Two of these hold up the roof of a toy tractor, from its rear edge only.

- Foot: on the flat top of a plastic beam, by one vertical M4 screw. The two feet are 50.8 mm apart across the tractor.
- Head: under a thin roof sheet, by one M4 screw at the roof's rear row of holes, also 50.8 mm apart.
- The roof's screw should sit 60 to 75 mm above the foot.
- The frame slopes 8.6 degrees nose down. On the floor, the supports should look upright and the roof should rise slightly toward the front.
- Load: 3 N pressed on the roof, 32 mm ahead of the head screws, shared by the pair.
- The kit's grid is 12.7 mm, and spare holes are useful to builders.
- A child may bend one and must be able to straighten it.
- 24,000 a year.

The sloping frame decides the shape. If the tabs were square to the post, it would tip forward 8.6 degrees with the frame. I fold both tabs by 84 degrees instead, so the post leans back 6 degrees on the frame and stands within 3 degrees of upright on the floor. The two open bends add up to a roof that rises 12 degrees against the frame, or about 3.4 degrees against the floor.

The strip is 12.7 × 1 mm S235, folded in a progressive die and zinc plated. It has five holes in the upright and one in each tab, which puts the roof's screw 66 mm above the foot.

Each post carries 1.5 N, at a lever of about 41 mm to its lowest hole, or 62 N·mm. Across a 4.2 mm hole the section modulus is 1.42 mm³, so the stress is about 44 MPa, far below 235. The steel is still thin enough to straighten by hand.

The model, in CadQuery:

```python
"""Post, lying on its back: the upright runs along Y with its rear face on z = 0 and its middle hole at the origin, and the tabs point up."""

from math import cos, radians, sin
import cadquery as cq

PITCH = 12.7
HOLE = 4.2
STRIP_W, STRIP_T = 12.7, 1  # mild steel that a hand can bend and bend back: 7 N on the roof, 32 mm ahead of the head screws, brings the two posts to 0.43 of yield
BEND_R, BEND_K = 1, 0.38
OPEN_BEND = 84  # the posts lean back, so that they stand nearly upright on the sloping frame
POST_HOLES = 5


def bend_allowance(angle):
    return radians(angle) * (BEND_R + BEND_K * STRIP_T)


def bend_run(angle):
    """The flat from a hole to a bend that lies midway between two holes."""
    return (PITCH - bend_allowance(angle)) / 2


def row(count):
    return [(i - (count - 1) / 2) * PITCH for i in range(count)]


def leg_plane(start, angle):
    """The outer face of a leg whose bend starts at y = start: x runs along the leg, z into the metal."""
    s, c, outer = sin(radians(angle)), cos(radians(angle)), BEND_R + STRIP_T
    return cq.Plane(origin=(0, start + outer * s, outer * (1 - c)), xDir=(0, c, s), normal=(0, -s, c))


def bend(start, angle, width):
    outer = BEND_R + STRIP_T
    return (
        cq.Workplane("XZ", origin=(0, start, 0))
        .rect(width, STRIP_T, centered=(True, False))
        .revolve(angle, (0, outer), (1, outer))
    )


def leg(start, angle):
    run = bend_run(angle)
    return (
        cq.Workplane(leg_plane(start, angle))
        .moveTo(0, -STRIP_W / 2)
        .lineTo(run, -STRIP_W / 2)
        .threePointArc((run + STRIP_W / 2, 0), (run, STRIP_W / 2))
        .lineTo(0, STRIP_W / 2)
        .close()
        .moveTo(run, 0)
        .circle(HOLE / 2)
        .extrude(STRIP_T)
    )


def bent_strip(holes, angle):
    start = row(holes)[-1] + bend_run(angle)
    upright = (
        cq.Workplane("XY")
        .rect(STRIP_W, 2 * start)
        .pushPoints([(0, y) for y in row(holes)])
        .circle(HOLE / 2)
        .extrude(STRIP_T)
    )
    tab = bend(start, angle, STRIP_W).union(leg(start, angle))
    return upright.union(tab).union(tab.mirror("XZ"))


result = bent_strip(POST_HOLES, OPEN_BEND)
```
